Please design the support that carries one end of a removable crossbar on the side wall of a server case. There are four per case, 12,000 a year, and the same piece must serve both walls and both kinds of bar.

Datum: the wall's inner face, the bar's underside, and the middle of the bar's width. The bar's end stops 9.5 mm from the wall. It needs M3 threads 13.5 mm from the wall, at the middle and 33 mm to each side; some take screws, others locating posts. One kind of bar has lips along both edges, 85 mm apart inside, that hang at least 4.5 mm below its underside; the support must fit between them. The wall has holes for 3 mm rivets 6.5 mm below the bar's underside, at the middle and 27.5 mm to each side.

A power supply slides beneath, its top 6 mm below the bar's underside and its side 7.5 mm from the wall. It is lowered past the support first, so keep the reach short. The worst load is 110 N down from the bar, when somebody pushes near its end.

A plain angle does this: 80 mm long, a 17 mm top leg for the bar and a 13 mm leg down the wall. It is symmetrical about its middle, so one piece fits either wall.

At 12,000 a year it comes from a progressive die, in 1.0 mm galvanised DX51D with a single bend. The three M3 threads are tapped collars pointing down. They end 2 mm below the bar's underside, well above the supply.

With the 110 N acting at the screw line, about 12.5 mm from the wall leg, the bend sees 110 × 12.5 / (80 × 1² / 6) = 103 MPa. DX51D is sold by its tensile strength, at least 270 MPa, with no yield promised. A soft coil may yield at about 140 MPa, so the bend holds with a margin of about 1.4.

The 17 mm reach leaves 3.5 mm of top beyond the centre of the threads. A shorter leg would ease the supply's way down but bring the collars close to the edge.

CAD program (FreeCAD, mm):

```python
"""Seat. The origin lies at the wall, in the middle of the seat's top."""

import math

import FreeCAD as App
import Part
from FreeCAD import Vector

T = 1.0                     # sheet; every bend has an inside radius of one thickness
COLLAR = 1.0                # height of a tapped collar: four M3 threads, as many as the hole's metal gives
RIVET_SINK = (3.2, 5.5, 120)    # the wall's countersinks: hole, mouth, cone; this piece has only the plain hole
HALF = 218                  # half the width over the walls
INNER = HALF - T
SEAT_L = 80
SEAT_W = 17
SEAT_H = 13
SEAT_HOLE_X, SEAT_HOLE_Y = 203.5, 33
SEAT_RIVET_PITCH, SEAT_RIVET_DROP = 27.5, 6.5


def collars(body, points, d):
    """Extruded and tapped holes; the collar stands away from the screw's head."""
    down = Vector(0, 0, -1)
    outside = [Part.makeCylinder((d + T) / 2, T + COLLAR, Vector(x, y, 0), down) for x, y in points]
    inside = [Part.makeCylinder(d / 2, T + COLLAR, Vector(x, y, 0), down) for x, y in points]
    return body.fuse(outside).removeSplitter().cut(inside)


SEAT_TAPS = [(SEAT_HOLE_X - INNER, k * SEAT_HOLE_Y) for k in (-1, 0, 1)]


def point(x, z):
    """A point of the section, at the seat's end."""
    return Vector(x, -SEAT_L / 2, z)


def bend(start, end, radius):
    """Quarter arc about the bend's axis."""
    middle = -2 * T + radius * math.sqrt(0.5)
    return Part.Arc(start, point(middle, middle), end).toShape()


def line(start, end):
    return Part.LineSegment(start, end).toShape()


p = [
    point(-SEAT_W, 0),
    point(-2 * T, 0),
    point(0, -2 * T),
    point(0, -SEAT_H),
    point(-T, -SEAT_H),
    point(-T, -2 * T),
    point(-2 * T, -T),
    point(-SEAT_W, -T),
]
section = Part.Wire([
    line(p[0], p[1]),
    bend(p[1], p[2], 2 * T),
    line(p[2], p[3]),
    line(p[3], p[4]),
    line(p[4], p[5]),
    bend(p[5], p[6], T),
    line(p[6], p[7]),
    line(p[7], p[0]),
])
seat = Part.Face(section).extrude(Vector(0, SEAT_L, 0))

rivet_holes = [
    Part.makeCylinder(
        RIVET_SINK[0] / 2, T, Vector(0, k * SEAT_RIVET_PITCH, -SEAT_RIVET_DROP), Vector(-1, 0, 0)
    )
    for k in (-1, 0, 1)
]
seat = seat.cut(rivet_holes)
seat = collars(seat, SEAT_TAPS, 3)

result = seat
Part.show(result)
```
